- With this lever the user opens the shutter blades to focus, and shuts them again.
- Datum: optical axis, angles anticlockwise, lever at rest. It turns 10° clockwise about the axis, where the light passes, so nothing can stand there.
- Two fixed posts with 2.35 mm journals, 0.85 mm long: 25.5 mm radius, at 152 and 179°.
- Output: a stud with a 1.025 mm tenon at 25 mm radius, 196°. It pushes another lever against about 3 N.
- Case wall: inside radius 28.25 mm, and 27.8 mm beyond 192°. Its opening leaves 2.8 mm for the lever at 184° and at the end of travel.
- Mainspring: 3.3 mm across, level with the lever and nearer the axis. With the lever at rest it swings past as the shutter is cocked and fired, and reaches out to 23.04 mm radius near 152°.
- Finger grip: opens at 30.1 mm radius, 184°, with a socket of 2.7 x 1.0 mm, 4.1 mm deep.
- Both ends of travel need a stop.
- 1,000 a year; dry surroundings.

A lever that turns about an empty centre needs a curved guide. I cut two slots on the 25.5 mm radius, one for each post. They are 2.45 mm wide, 0.1 mm more than the journals, and 10° long between centres, so their ends are also the stops.

The band round them is 4.5 mm wide. Its middle lies at 25.55 mm radius, 0.05 mm outside that of the slots, which keeps the outer edge 0.45 mm off the wall. That leaves 1.1 mm of metal outside the slots and 1.0 mm inside.

The mainspring sets the band's inner edge, which lies at 23.3 mm radius. The spring reaches out to 23.04 mm, so the band clears it by 0.26 mm. A band 5 mm wide with the same outer edge would reach in to 22.8 mm and foul the spring by 0.24 mm.

A 2.4 mm arm passes the wall with 0.2 mm on each side and ends at 34.1 mm radius, 4 mm into the grip. A short tail holds the stud in a 1 mm press-fit hole. The material is hard 301 stainless sheet, 0.8 mm thick, laser cut; it slides on the posts without a coating. The laser can't hold the stud's hole closely enough for a press fit of 0.025 mm, so that hole is cut at 0.9 mm and reamed to 1 mm. The model below has it finished, at 1 mm; the outline for the laser takes it at 0.9 mm.

The part in FreeCAD (millimetres):

```python
"""Preview lever."""

import FreeCAD as App
import Part
from FreeCAD import Vector
from math import acos, atan2, cos, degrees, radians, sin

AXIS = Vector(0, 0, 0)


def at(r, angle, centre=AXIS):
    return centre + Vector(r * cos(radians(angle)), r * sin(radians(angle)), 0)


def heading(a, b):
    return degrees(atan2(b.y - a.y, b.x - a.x))


SHEET = 0.8
PIN = 1
POST_HOLE = 2.4
PLAY = 0.05
GRIP_ARM = 2.4
PREVIEW, GRIP_A, GRIP_R = 10, 184, 30.1
PREVIEW_STUD, SLOT_R, SLOT_A = at(25, 196), 25.5, (152, 179)


def plate(curves):
    wire = Part.Wire([c.toShape() for c in curves])
    return Part.Face(wire).extrude(Vector(0, 0, SHEET))


def link(a, ra, b, rb):
    """Two discs joined by their tangents."""
    way, lean = heading(a, b), degrees(acos((ra - rb) / a.distanceToPoint(b)))
    a0, a1 = at(ra, way + lean, a), at(ra, way - lean, a)
    b0, b1 = at(rb, way - lean, b), at(rb, way + lean, b)
    return plate([
        Part.Arc(a0, at(ra, way + 180, a), a1),
        Part.LineSegment(a1, b0),
        Part.Arc(b0, at(rb, way, b), b1),
        Part.LineSegment(b1, a0),
    ])


def arc_slot(r, a0, a1, width):
    outer, inner, middle = r + width / 2, r - width / 2, (a0 + a1) / 2
    return plate([
        Part.Arc(at(outer, a0), at(outer, middle), at(outer, a1)),
        Part.Arc(at(outer, a1), at(width / 2, a1 + 90, at(r, a1)), at(inner, a1)),
        Part.Arc(at(inner, a1), at(inner, middle), at(inner, a0)),
        Part.Arc(at(inner, a0), at(width / 2, a0 - 90, at(r, a0)), at(outer, a0)),
    ])


def strip(root, way, width, length):
    """A flat arm that points along way and ends at root."""
    arm = Part.makeBox(length, width, SHEET, Vector(-length, -width / 2, 0))
    arm.rotate(Vector(0, 0, 0), Vector(0, 0, 1), way)
    arm.translate(root)
    return arm


lever = arc_slot(SLOT_R + 0.05, SLOT_A[0], SLOT_A[1] + PREVIEW, 4.5)  # slides on two posts, clear of the mainspring
lever = lever.fuse(link(at(SLOT_R + 0.05, SLOT_A[1] + PREVIEW), 2.2, PREVIEW_STUD, 1.3))
lever = lever.fuse(strip(at(GRIP_R + 4, GRIP_A), GRIP_A, GRIP_ARM, 7))
for a in SLOT_A:
    lever = lever.cut(arc_slot(SLOT_R, a, a + PREVIEW, POST_HOLE + PLAY))
lever = lever.cut(Part.makeCylinder(PIN / 2, SHEET, PREVIEW_STUD))  # as reamed; the laser cuts it at 0.9

result = lever.removeSplitter()
Part.show(result)
```
